This part closes the top of a satellite's antenna mast and holds its stack of horns together. Datum: the stack's top face, z up.
- Stack: ends in a collar, 44 mm outside and 39.2 mm inside.
- Core tube inside it: M37 × 1 internal thread, from z = -18 to -1 mm.
- A 6 mm feed rod on the axis ends at z = 10. It must be joined electrically to the core, close above radio slots that reach z = -18.
- Clamping force on the stack: at least 2.4 kN.
- The mast's end point is at z = 79, where handling puts 100 N sideways.
- Air in the radio lines must escape during launch.
- Mass up here harms the craft's spin stability.
- Two a year; tightened from above.

One turned piece can be nut, short circuit and end post. A plug threaded M37 × 1 reaches down to z = -15, some 3 mm over the slots, and its solid end joins core and rod. A 44 mm flange, 3 mm thick, presses on the collar. The rod has a 25 mm deep socket, 0.1 mm over its size. So loose a fit is no sure contact, so the rod is bonded in with silver epoxy, which fills the gap and conducts.

The post is 17 mm across. Since mass counts here, it is bored 13 mm for 60 mm from the top, which saves about 22 g. At the foot of that bore 100 N makes 6 N m, or 19 MPa, so 6061-T6 is enough.

Two 4 mm holes, 28 mm apart, go through flange and plug. They take a pin spanner and vent the line beneath.

The part in CadQuery (millimetres):

```python
"""Mast tip. The nut that clamps the stack of horns, and shorts the transmit line just above its slots."""

import math
import cadquery as cq


def tan(degrees):
    return math.tan(math.radians(degrees))


EDGE_BREAK = 0.5  # on the flange's upper rim, which is handled
MAST_D = 44
Z_CORE = (1120, 1371)
TIP_D, Z_TIP, TIP_FLANGE, TIP_THREAD, TIP_PLUG = 17, 1451, 3, (37, 1), 15
Z_TIP_SEAT = Z_CORE[1] + 1
TIP_BORE = (13, 60)  # the stub is hollow, as mass on the mast takes most from the spin's stability
FEED_ROD = (6, 4.5)
Z_FEED_ROD = (983, 1382)


def drill_point(depth, radius, r):
    """The height at radius r of the cone that a drill of that radius leaves under that depth."""
    return depth - (radius - r) * tan(31)


top, thread, rod = Z_TIP - Z_TIP_SEAT, TIP_THREAD[0] / 2, FEED_ROD[0] / 2 + 0.05
socket, hollow, floor = Z_FEED_ROD[1] - Z_TIP_SEAT, TIP_BORE[0] / 2, top - TIP_BORE[1]
part = (
    cq.Workplane("XZ")
    .polyline([
        (rod, -TIP_PLUG), (thread - 0.8, -TIP_PLUG), (thread, 0.8 - TIP_PLUG), (thread, -2.5), (thread - 0.8, -2.5), (thread - 0.8, 0),
        (MAST_D / 2, 0), (MAST_D / 2, TIP_FLANGE), (TIP_D / 2, TIP_FLANGE), (TIP_D / 2, top - 1), (TIP_D / 2 - 1, top),
        (hollow, top), (hollow, floor), (0, drill_point(floor, hollow, 0)), (0, socket), (rod, socket)])
    .close()
    .revolve(360, (0, 0), (0, 1))
    .edges(cq.selectors.RadiusNthSelector(-1)).edges(">Z")
    .chamfer(EDGE_BREAK)
)

# for a pin spanner, and to vent the lines
holes = (
    cq.Workplane("XY", origin=(0, 0, -TIP_PLUG))
    .polarArray(14, 0, 360, 2)
    .circle(4 / 2)
    .extrude(TIP_PLUG + TIP_FLANGE)
)

result = part.cut(holes)
```
